In our centrifuge, 50 mL polypropylene tubes spin in metal holders at 45° to the axis. I'd like you to design what lies between a tube's tip and the holder's floor.

**Holder:** the bore is 30.6 mm, with a drilled floor of 118° included angle. The floor's point is the datum. It lies 131 mm from the rotor's axis, and the holder's mouth is 98 mm above it.

**Tube:** 29.3 mm across, narrowing over its last 15 mm to a flat tip of 5 mm. The cap's underside is 102 mm above the tip. The cap must not land on the holder, and the tip must run at 127 mm radius or more, to reach the rated 3,200 g at 4,750 rpm.

**Load:** a filled tube weighs 72 g, centred about 90 mm from the axis. At 4,750 rpm (497 rad/s) it pushes along its own axis with 0.072 × 497² × 0.09 × cos 45° = 1,130 N.

The part comes out for washing and is autoclaved at 121 °C. Each machine has six, so plan for 6,000 a year.

On its 5 mm tip alone, the tube would see 1,130 / 19.6 = 58 MPa, more than polypropylene stands. The cushion has to take the load on the tube's cone instead.

- **Material and process:** EPDM, which stands steam and detergent, compression moulded. The pocket opens upward and the outside widens upward, so there is no undercut.
- **Pocket:** it matches the tube's cone and holds 11 of its 15 mm, up to 22.8 mm across. Over that area the pressure averages 1,130 / 409 = 2.8 MPa.
- **Underside:** a 118° cone that lies flat on the drilled floor, so the whole underside is backed.
- **Side:** 30.4 mm across at the top and 30.0 mm lower down. It slips out of the 30.6 mm bore for washing, yet the wall is close enough to stop the rubber spreading under load.
- **Floor:** 5 mm at the centre, and still 3 mm at the edge of the tube's tip. With it the cap stands 9 mm clear of the holder. The tip runs 5 × cos 45° = 3.5 mm inside the floor's point, at 127 mm radius.

CAD program (build123d, mm):

```python
"""Cushion."""

from math import radians, tan
from build123d import *

SHIELD_BORE = 30.6
SHIELD_POINT = 118
CUSHION_H, CUSHION_FLOOR = 16, 5
TUBE_D = 29.3
TUBE_CONE = 15
TUBE_TIP = 5


def outline(*corners):
    """A face through corners (x, y) or (x, y, fillet radius)."""
    with BuildSketch() as sketch:
        with BuildLine():
            Polyline([c[:2] for c in corners], close=True)
        make_face()
        for x, y, radius in (c for c in corners if len(c) == 3):
            fillet(sketch.vertices().sort_by_distance((x, y))[0], radius)
    return sketch.sketch


def turned(*corners):
    """A body of revolution about z through corners (r, z) or (r, z, fillet radius)."""
    with BuildPart() as body:
        with BuildSketch(Plane.XZ):
            add(outline(*corners))
        revolve()
    return body.part


def shield_cone(r):
    """Height of the shield's drilled floor over its point."""
    return r / tan(radians(SHIELD_POINT / 2))


r, seat = SHIELD_BORE / 2 - 0.1, TUBE_TIP / 2 + (TUBE_D - TUBE_TIP) / 2 * (CUSHION_H - CUSHION_FLOOR) / TUBE_CONE

result = turned((0, 0), (r - 0.2, shield_cone(r - 0.2)), (r, CUSHION_H), (seat, CUSHION_H), (TUBE_TIP / 2, CUSHION_FLOOR), (0, CUSHION_FLOOR))
```
